Pressing this button frees the lever that locks a drive tray in a server; when the lever is slammed shut, it must give way and lock again. In mm from its upright 4 mm pin, x forward and y right:
1. The opening is 22.4 high and ends on the right at y 24.8. Air must pass too.
2. The shut lever's tip ends at x 15.6, y 4.5; it is a front wall 1.8 thick, hollow behind. The front surface falls from there to x 10.2 at the right.
3. The lever's lip, 10 high at mid-height, has its front right corner at x 9.1, y 0.2. It travels backward in closing.
4. A coil spring, 4.6 outside and 3.6 inside, pushes forward at y 13.2 on a seat at x 8.7, with 4.7 N at rest and 5.9 N at release.
5. A rib at y 0.9, from x −10.5 to −3.8, is the rest stop. The button may turn 12°.
6. Release takes 3 to 10 N within 3 mm.
7. Plastics are V-0; 200,000 a year.

A rocker does both jobs with one spring. It is moulded in V-0 polycarbonate, in a tool parted at half its height, so its whole outline lies in the parting plane.

The catch overlaps the lip by 1.1 mm. It sits 9.1 mm from the pin and clears after about 7°. Pressed at the middle of its face, 14 mm from the pin, the button moves 1.7 mm at about 5.5 N. The catch's outer side is a 28° ramp, shallow enough for the closing lip to push it aside.

The face is 17 mm long and 2.5 mm thick but only 10 mm high, so that air passes above and below. The hub is 21.4 mm tall and keeps the button upright. Its bore tapers to 4.2 mm at the middle.

A 1.8 mm web stiffens the face and ends in a flat spigot that centres the spring. An 8.4 mm tail meets the rest stop.

The model, in CadQuery:

```python
"""Button. A rocker: pressing its face swings the catch off the lever's lip. The lip pushes the ramp aside as it closes.

Places are laid out from the middle of the lower rear edge of the bezel, the tray's front round the opening.
The finished part has the pin's axis at x 0, y 0 and its mid-height at z 13.7.
"""

import math

import cadquery as cq

CORNER_R = 0.5
HALF_W = 52.4
HEIGHT = 27.4
DRAFT = 0.6
WALL = 1.8
PLATE = 2.5
PLAY = 0.3
FAR_CORNER_X = 20.7
MOUTH_Y = (-48.7, HALF_W - WALL)
PIN_D = 4
BUTTON_HOLE = PIN_D + 0.5
PIVOT = cq.Vector(10.5, -46)
LEAN = 3.4
FACE = 11
GAP = 0.5
TIP_Y = (74.2, 77.1)
SKIN = FACE - WALL
LIP_X, LIP_Y, LIP_H = (2.6, 4.8), (70, 72.4), 10  # what the catch holds
BUTTON_AT = cq.Vector(PIVOT.x, 25.8)
BUTTON_H = LIP_H
BUTTON_Z = PLATE + GAP
BUTTON_GAPS = (1.4, 2.3)  # to the lever's tip and to the bezel's side
BUTTON_WALL, BUTTON_HUB_R, TAIL_L = 2.5, 3.6, 8.4
CATCH_DEPTH, CATCH_LAND, CATCH_RAMP = 1.1, 0.6, (3, 1.6)
SEAT_X = 19.2
SEAT_Y = 39
SEAT_W = 5.4
SPIGOT_W = 3
SPIGOT_L = 1.5


def outline(corners):
    """A face from corners, each a vector or (u, v, radius)."""
    corners = [(c.x, c.y, 0) if isinstance(c, cq.Vector) else c for c in corners]
    points = [(u, v) for u, v, _ in corners]
    face = cq.Sketch().polygon(points + points[:1])
    for u, v, radius in corners:
        if radius:
            face = face.reset().vertices(cq.selectors.NearestToPointSelector((u, v, 0))).fillet(radius)
    return face.reset()


def mirrored(half, middle):
    """Corners (u, v, radius) of one half, completed about v = middle."""
    return [(u, middle - v, r) for u, v, r in half] + [(u, middle + v, r) for u, v, r in half[::-1]]


def swung(x, y, angle=0):
    """Where a point of the lever lies in the bezel when the lever is open by this angle."""
    a = math.radians(-LEAN - angle)
    return PIVOT + cq.Vector(x * math.cos(a) - y * math.sin(a), x * math.sin(a) + y * math.cos(a))


def button_face():
    """Both ends of the button's face, and the step from its face to its back."""
    nose = swung(FACE, TIP_Y[1] + BUTTON_GAPS[0])
    corner = cq.Vector(FAR_CORNER_X + WALL / 2, MOUTH_Y[1] - BUTTON_GAPS[1])
    along = (corner - nose).normalized()
    return nose, corner, cq.Vector(-along.y, along.x) * BUTTON_WALL


nose, corner, inward = button_face()
along = (corner - nose).normalized()
x, y, throat = LIP_X[1] + 0.05, LIP_Y[1] - CATCH_DEPTH, LIP_Y[1] + GAP + PLAY
catch = [swung(x, throat), swung(x, y), swung(x + CATCH_LAND, y), swung(x + CATCH_LAND + CATCH_RAMP[0], y + CATCH_RAMP[1])]
elbow, inside = swung(x + 1, throat + BUTTON_WALL + GAP), nose + inward + along * (BUTTON_WALL + GAP)
profile = [(nose.x, nose.y, 1), corner, corner + inward, (inside.x, inside.y, 2), (elbow.x, elbow.y, 2),
           BUTTON_AT + cq.Vector(0, BUTTON_WALL), BUTTON_AT, *catch, swung(SKIN - 0.6, TIP_Y[1] - 0.6)]
seat = mirrored([(SEAT_X, SEAT_W / 2, 1), (SEAT_X, SPIGOT_W / 2, 0), (SEAT_X - SPIGOT_L, SPIGOT_W / 2, CORNER_R)], SEAT_Y)
web = [BUTTON_AT + cq.Vector(0, 2), *seat, corner + (inward - along) * 0.5, inside - inward * 0.5, elbow - cq.Vector(0, 1)]
middle = cq.Workplane("XY", origin=(-BUTTON_AT.x, -BUTTON_AT.y, HEIGHT / 2))

button = middle.placeSketch(outline(profile)).extrude(BUTTON_H / 2, both=True, taper=DRAFT)
tail = (
    cq.Workplane("XY", origin=(-TAIL_L / 2, 0, HEIGHT / 2))
    .rect(TAIL_L, WALL)
    .extrude(BUTTON_H / 2, both=True, taper=DRAFT)
)
hub = (
    cq.Workplane("XY", origin=(0, 0, HEIGHT / 2))
    .circle(BUTTON_HUB_R)
    .extrude(HEIGHT / 2 - BUTTON_Z, both=True, taper=DRAFT)
)
button = button.union(hub).union(tail)

# A web stiffens the face, and seats the spring on a flat spigot
button = button.union(middle.placeSketch(outline(web)).extrude(WALL / 2, both=True))

for end in (0, HEIGHT):
    hole = (
        cq.Workplane("XY", origin=(0, 0, end))
        .circle(BUTTON_HOLE / 2)
        .extrude(HEIGHT / 2 - end, taper=DRAFT)
    )
    button = button.cut(hole)

result = button
```
